On each side of a hanging wall drone, one level arm carries a rotor and a leg with a castor. Design that arm; 20 are needed a year. Distances run outward from the drone's centre line.

- Two clamps with 16 mm seats, 10 mm long, hold it at 56 and 92 mm.
- The leg's clamp sits at 330 mm.
- The rotor's pod has a 16.15 mm socket from 360 to 386 mm.
- Parallel 3 mm spring pins, square to the wall, fix it at 92, 330 and 372 mm.
- Two 2.1 mm power wires run from the pod to the inner end. They turn off there at 20 and 24 mm, with a bend radius of 7 mm. A rubber bush with an 11.5 mm bore, pressed into the arm's inner mouth, keeps them off its edge.
- A caught castor loads the arm at 330 mm with 47 N downward and 21 N·m of twist. The rotor pushes with 20 N toward the wall.
- Rain and spray.

Twist at the pins governs this arm. 21 N·m across a 15 mm mean diameter puts 1,400 N on each wall, and a 3 mm pin in a 1 mm wall then bears with about 470 MPa. 6061 would yield under that, so the tube is 7075.

At the outer clamp's edge, 233 mm from the leg, bending adds 66 MPa to 63 MPa of shear, about 127 MPa combined. The 16 × 1 mm section carries that easily, and its 14 mm bore takes both wires.

The tube is 336 mm long. It starts at 50 mm, just inside the first clamp, so the wires have room to turn, and it ends at the bottom of the pod's socket. Three parallel 3 mm holes, at 42, 280 and 322 mm from the inner end, are drilled in one jig so that leg and rotor stand true to each other. The same arm fits left and right. It is sawn, drilled and anodised.

The model, in OpenSCAD:

```openscad
// Side arm. z runs outward from its inner end, which lies 50 mm from the drone's centre line; x is square to the wall.

$fn = 96;

SIDE_ROTOR = 412;
TUBE_D = 16;
TUBE_WALL = 1;
ARM_START = 50;
ARM_CLAMPS = [56, 92];
SIDE_LEG = 330;
PIN_D = 3;
POD_SEAT = 26;
POD_PIN = 40;

ARM_PINS = [ARM_CLAMPS[1], SIDE_LEG];

// A tube along z, with pin holes along x through both walls at the given heights.
module tube(d, length, hole_d, holes = []) {
    difference() {
        linear_extrude(length)
            difference() {
                circle(d = d);
                circle(d = d - 2 * TUBE_WALL);
            }
        for (z = holes)
            translate([0, 0, z])
                rotate([0, 90, 0])
                    cylinder(d = hole_d, h = 2 * d, center = true);
    }
}

tube(
    TUBE_D,
    SIDE_ROTOR - POD_SEAT - ARM_START,
    PIN_D,
    [for (x = concat(ARM_PINS, [SIDE_ROTOR - POD_PIN])) x - ARM_START]
);
```
